- Needed: 20,000 a year, for a linear guide block.
- Keeps two rows of 4.76 mm balls in the block when it is off its rail; must touch neither rail nor balls in running.
- Positions (x, y) in mm from the block's middle and the rail's foot.
- Ball centres: (6.80, 18.28) and (9.46, 10.09).
- Rail's nose, between the rows: (9, 16.5), (10, 15.5), (10, 13.5), (6.2, 8.97).
- Opposite edges that already hold the rows: (4.76, 16.75) and (6.98, 9.27).
- Body's pocket: 6.3 × 8.6, centre (8.83, 13.87), turned 40° clockwise, corner radius 1, 60 long.
- End caps at both ends: slots x 11.05–12.25, y 14.55–16.25, 2.75 deep.
- Load: loose balls pressed by a finger, 10 N. Grease, damp, −10 to +70 °C.

One bar can serve both rows, since it lies between them. It fills the pocket with 0.05 mm of play a side, so the steel backs it along its whole length and it needs little strength of its own. PA6-GF30, moulded, gives it stiff, thin lips.

The inside follows the rail's nose at 0.25 mm. Two cradles, 5.1 mm across, clear the balls. What remains beside each cradle is a lip. With the opposite edges, the lips leave openings of 4.1 mm for the upper row and 4.3 mm for the lower, both too narrow for a ball.

The bar is 59.5 mm long in its 60 mm pocket, and its tenons stop 0.25 mm short of the slots' ends, because nylon grows in heat and damp. The tenons are flat, 1.1 × 1.6 mm, so they stop the bar twisting, and chamfered 0.3 mm to find their slots.

The part in CadQuery (millimetres):

```python
"""Middle retainer."""

from math import cos, radians, sin, tan
import cadquery as cq

PLAY = 0.1
BODY_L = 60
LEG_Y, WING_Y = 5.5, 13.2  # undersides, right and left of the rail
CHAMFER = 1
ROOT_R = 1
MIDDLE_POCKET = (-5.3, 12, 1, 20.6)  # for the middle retainer, tilted like the rail's flank
RAIL_W = 23
RAIL_H = 16.5
RAIL_X = -1.5
NOSE_X, NOSE_Y, FLANK = RAIL_X + RAIL_W / 2, 13.5, 50
WAIST_X, WAIST_Y, FOOT_SLOPE = 6.2, 5.7, 30
BACK_X, BACK_Y = -10, WAIST_Y + WING_Y - LEG_Y  # the shoulder on the rail's far side, away from this part
BALL_D = 4.76
GROOVE_DEPTH, UPPER_X = 0.6, 6.8
MIDDLE_TENON = (11.1, 14.6, 12.2, 16.2)
TENON_L = 2.5
TENON_TIP = 0.3
CRADLE_D, BAR_GAP, END_PLAY = 5.1, 0.25, 0.5  # the retainers' room round the balls, over the rail, and for their growth in heat and damp

STAND = BALL_D / 2 - GROOVE_DEPTH
FLANK_END = (WAIST_X, NOSE_Y - (NOSE_X - WAIST_X) * tan(radians(FLANK)))
UPPER = (UPPER_X, RAIL_H + STAND)  # this row takes the downward load
LOWER = (
    (NOSE_X + FLANK_END[0]) / 2 + STAND * cos(radians(FLANK - 90)),
    (NOSE_Y + FLANK_END[1]) / 2 + STAND * sin(radians(FLANK - 90)),
)  # this row takes lift and side load


def patch(left, bottom, right, top, grow=0):
    return (
        cq.Workplane("XY")
        .moveTo((left + right) / 2, (bottom + top) / 2)
        .rect(right - left + 2 * grow, top - bottom + 2 * grow)
    )


def rail_section(gap):
    left, slope = NOSE_X - RAIL_W, tan(radians(FOOT_SLOPE))
    foot = WAIST_Y - (NOSE_X - WAIST_X) * slope
    return (
        cq.Workplane("XY")
        .polyline([
            (left, 0), (NOSE_X, 0), (NOSE_X, foot), (WAIST_X, WAIST_Y), FLANK_END, (NOSE_X, NOSE_Y), (NOSE_X, RAIL_H - CHAMFER),
            (NOSE_X - CHAMFER, RAIL_H), (BACK_X + CHAMFER, RAIL_H), (BACK_X, RAIL_H - CHAMFER),
            (BACK_X, BACK_Y), (left, BACK_Y - (BACK_X - left) * slope),
        ])
        .close()
        .offset2D(gap, "intersection")
    )


half_length = (BODY_L - END_PLAY) / 2
bar = (
    patch(*MIDDLE_POCKET, grow=-PLAY / 2)
    .extrude(half_length, both=True)
    .edges("|Z")
    .fillet(ROOT_R - PLAY / 2)
    .rotate((0, 0, 0), (0, 0, 1), FLANK - 90)
)
rail = rail_section(BAR_GAP).extrude(BODY_L / 2, both=True)
cradles = (
    cq.Workplane("XY")
    .pushPoints([UPPER, LOWER])
    .circle(CRADLE_D / 2)
    .extrude(BODY_L / 2, both=True)
)
tenon = patch(*MIDDLE_TENON).extrude(BODY_L / 2 + TENON_L, both=True)

result = (
    bar.cut(rail)
    .cut(cradles)
    .union(tenon)
    .faces("<Z or >Z")
    .edges()
    .chamfer(TENON_TIP)
)
```
